The carrier takes torque from three planet gears to an output table: 3.4 N m in service, 6.7 in an emergency stop. Distances run forward from its rear face, in mm.

- Three 4 mm planet pins on radius 11.25. Planets are 14.5 across; with washers and play they need 9.7 of length from the rear face.
- Sun gear 10 across in the middle; its 8 mm wide end reaches 13.3.
- A 3 mm plate closes the rear and holds the pins' other ends.
- Two bearings, bore 25, inner rings 28.8 outside, clamped with a spacer between 16.05 and 35.45. The table must press on the front ring.
- Table: pilot 12.98 by 4, two 3 mm dowels on radius 9.5, a central M4 screw reaching back to 24.

It enters from behind through a 33 mm bore. 382 N acts sideways at 43.5. Greased. 3,000 a year.

One piece should hold both the pins and the bearings, so that the planets run true to the table. I turn it from C45, mill the planet pockets and grind the journal.

The body is 32 mm, which passes the 33 mm bore. Three pockets of 15.5 mm leave 0.5 mm round each planet, and the posts between them take the plate's M3 screws with 2 mm of wall beside the thread. The pins are pressed 4 mm deep into the solid cheek. A 10 mm hollow in that cheek clears the sun's end.

The journal is 25.005 mm, a light press. Its shoulder narrows to 28 mm so that it touches only the inner ring. It ends at 35.15, 0.3 mm short of the table, so the centre screw clamps the rings and not the journal. The front has a 13 mm pocket for the pilot, 9 mm of M4 thread and two holes for pressed dowels.

The model, in FreeCAD:

```python
"""Carrier. z runs forward, and its rear face lies at z = 4, so every z here is 4 mm more than the distance from that face."""

import math
import FreeCAD as App
import Part
from FreeCAD import Vector

EDGE = 0.3  # edge break and lead-in
FINE_EDGE = 0.2
PIN_TIGHT = 0.02
BEARING_TIGHT = 0.005
PITCH = {2.5: 0.45, 3: 0.5, 4: 0.7, 5: 0.8}  # ISO metric coarse
DRILL_POINT = 118
CENTRE_M = 4
CENTRE_THREAD = 9
TABLE_PILOT_D, TABLE_PILOT_L = 13, 4  # enters the carrier
OUTPUT_BEARING = (25, 37, 7)  # 6805, clearance C3: bore, outside, width
INNER_LAND_D = 28
LAND_L = 0.8
BEARING_STOP_Z = 39.5
SPACER_T = 5.5
PRELOAD = 0.1  # the inner spacer is so much shorter than the outer: the centre screw takes up all play and loads the pair back to back with about 100 N
FRONT_BEARING_Z = BEARING_STOP_Z - OUTPUT_BEARING[2]
REAR_BEARING_Z = FRONT_BEARING_Z - SPACER_T - OUTPUT_BEARING[2]
FRONT_INNER_Z, REAR_INNER_Z = FRONT_BEARING_Z - PRELOAD / 2, REAR_BEARING_Z + PRELOAD / 2
TABLE_Z = FRONT_INNER_Z + OUTPUT_BEARING[2]
MODULE = 0.5
SUN_TEETH, PLANET_TEETH, PLANETS = 18, 27, 3
ORBIT_R = MODULE * (SUN_TEETH + PLANET_TEETH) / 2
DOWEL_D = 3
TABLE_DOWEL_R = 9.5
TABLE_DOWEL_IN = 4.5
PLANET_W, PLANET_PLAY = 8.5, 0.1
NEEDLE_BEARING_BORE = 4  # shaft diameter, inside the needles
PLANET_PIN_D = NEEDLE_BEARING_BORE
PLANET_PIN_IN = 4
THRUST_T = 0.5
CARRIER_D, POCKET_D, SUN_ROOM_D, POST_D, POST_R = 32, 15.5, 12, 31, 1
HUB_ROOM_D, HUB_ROOM_DEPTH = 10, 4.5
PLATE_Z = 1
PLATE_T = 3
PLATE_M = 3
PLATE_THREAD = 6.5
POST_ANGLE = 180 / PLANETS
POST_Z = PLATE_Z + PLATE_T
PLANET_Z = POST_Z + THRUST_T + PLANET_PLAY
CHEEK_Z = PLANET_Z + PLANET_W + PLANET_PLAY + THRUST_T
JOURNAL_END_Z = TABLE_Z - EDGE  # short of the table, so that the centre screw clamps the inner rings
SOCKET_Z = JOURNAL_END_Z - TABLE_PILOT_L

AXIS = Vector(0, 0, 1)


def tan(angle):
    return math.tan(math.radians(angle))


def contour(steps):
    """A turned contour as (radius, z) points, with its chamfers cut."""
    corners = [(d / 2, z, rest[0] if rest else 0) for d, z, *rest in steps]
    with_faces = [(corners[0][0] - 1, corners[0][1]), *corners, (corners[-1][0] - 1, corners[-1][1])]
    points = []
    for before, (r, z, size), after in zip(with_faces, corners, with_faces[2:]):
        for other in (before, after) if size else ():
            length = math.hypot(other[0] - r, other[1] - z)
            points.append((r + (other[0] - r) * size / length, z + (other[1] - z) * size / length))
        if not size:
            points.append((r, z))
    return points


def turned(points):
    """A solid of revolution about z from its (radius, z) points."""
    corners = [Vector(r, 0, z) for r, z in points]
    half = Part.Face(Part.makePolygon(corners + corners[:1]))
    return half.revolve(Vector(0, 0, 0), AXIS, 360)


def tap_drill(m):
    return m - PITCH[m]


def drilled_depth(m, thread):
    return thread + 3 * PITCH[m]


def ream_drill(d):
    return round(d - 0.2, 1)


def reamed_depth(depth):
    return depth + 0.6


def hole(d, depth, drill=None, drilled=None, mouth=FINE_EDGE):
    """A hole down from z = 0 with a chamfered mouth; with drill, the pilot hole and its point below it."""
    wall = [(d / 2 + mouth, 0), (d / 2, -mouth)] if mouth else [(d / 2, 0)]
    floor = [(drill / 2, -depth), (drill / 2, -drilled), (0, -drilled - drill / 2 / tan(DRILL_POINT / 2))] if drill else [(0, -depth)]
    return turned([(0, 0), *wall, (d / 2, -depth), *floor])


def tapped(m, thread):
    return hole(m, thread, tap_drill(m), drilled_depth(m, thread))


def reamed(d, depth):
    return hole(d, depth, ream_drill(d), reamed_depth(depth))


def from_above(shape, z):
    return shape.translated(Vector(0, 0, z))


def from_below(shape, z):
    return shape.rotated(Vector(0, 0, 0), Vector(1, 0, 0), 180).translated(Vector(0, 0, z))


def around(shape, radius, count, start=0):
    """Copies of a shape, evenly spaced on a circle about z."""
    first = shape.translated(Vector(radius, 0, 0))
    return [first.rotated(Vector(0, 0, 0), AXIS, start + i * 360 / count) for i in range(count)]


CARRIER_JOURNAL_D = OUTPUT_BEARING[0] + BEARING_TIGHT


def carrier_outside():
    return [(CARRIER_D, POST_Z, FINE_EDGE), (CARRIER_D, REAR_INNER_Z - LAND_L, EDGE), (INNER_LAND_D, REAR_INNER_Z - LAND_L), (INNER_LAND_D, REAR_INNER_Z),
            (CARRIER_JOURNAL_D, REAR_INNER_Z), (CARRIER_JOURNAL_D, JOURNAL_END_Z, EDGE + FINE_EDGE)]


def carrier_posts():
    """What stands between the planets."""
    base, height = Vector(0, 0, POST_Z), CHEEK_Z - POST_Z
    posts = Part.makeCylinder(POST_D / 2, height, base)
    posts = posts.cut(Part.makeCylinder(SUN_ROOM_D / 2, height, base))
    for pocket in around(Part.makeCylinder(POCKET_D / 2, height, base), ORBIT_R, PLANETS):
        posts = posts.cut(pocket)
    corners = [e for e in posts.Edges if isinstance(e.Curve, Part.Line)]
    return posts.makeFillet(POST_R, corners)


carrier = turned([(0, POST_Z), *contour(carrier_outside()), (0, JOURNAL_END_Z)])
planet_room = Part.makeCylinder(CARRIER_D, CHEEK_Z - POST_Z, Vector(0, 0, POST_Z)).cut(carrier_posts())
carrier = carrier.cut(planet_room)

holes = [from_below(hole(HUB_ROOM_D, HUB_ROOM_DEPTH, mouth=0), CHEEK_Z)]
holes += around(from_below(reamed(PLANET_PIN_D - PIN_TIGHT, PLANET_PIN_IN), CHEEK_Z), ORBIT_R, PLANETS)
holes += around(from_below(tapped(PLATE_M, PLATE_THREAD), POST_Z), ORBIT_R, PLANETS, POST_ANGLE)
holes += around(from_above(reamed(DOWEL_D - PIN_TIGHT, TABLE_DOWEL_IN), JOURNAL_END_Z), TABLE_DOWEL_R, 2)
holes.append(from_above(hole(TABLE_PILOT_D, TABLE_PILOT_L, mouth=EDGE), JOURNAL_END_Z))
holes.append(from_above(tapped(CENTRE_M, CENTRE_THREAD), SOCKET_Z))
for cutter in holes:
    carrier = carrier.cut(cutter)

result = carrier
Part.show(result)
```
